A small motor lies with one flat on a circuit board, under a rigid plastic saddle that does not touch it. A piece between the two has to press it down. The motor's upper flat is 12.0 mm above the board and 9.6 mm wide. The saddle's roof above it is at 13.0 mm, in a recess 8.5 mm wide and 20.6 mm long. Together, motor and saddle may be 0.3 mm off either way, and the force should stay between 10 and 40 N. The piece must stay in the roof while the saddle is lowered over the motor. Indoor use; 400 a year.

With only 1.0 mm of gap and 0.3 mm of error, a hard shim would be either loose or crushing. Foam tolerates that error. I use firm silicone sponge, 1.5 mm thick, so the nominal squeeze is 0.5 mm, a third of its thickness, and the extremes are 0.2 and 0.8 mm.

The pad is 8 x 20 mm, which keeps it within the motor's flat and leaves about 0.3 mm all round in the recess. On 159 mm² the expected 22 N is 0.14 MPa. The force at both extremes is to be measured on the chosen sponge.

It is laser-cut from self-adhesive sheet on its liner, with 1 mm corner radii. The adhesive holds it in the roof during assembly.

CAD program (build123d, mm):

```python
"""Motor pad. Self-adhesive, at its free thickness."""

from build123d import *

PAD_W = 8
PAD_L = 20
PAD_T = 1.5
PAD_R = 1

with BuildPart() as pad:
    with BuildSketch():
        RectangleRounded(PAD_W, PAD_L, PAD_R)
    extrude(amount=PAD_T)

result = pad.part
```
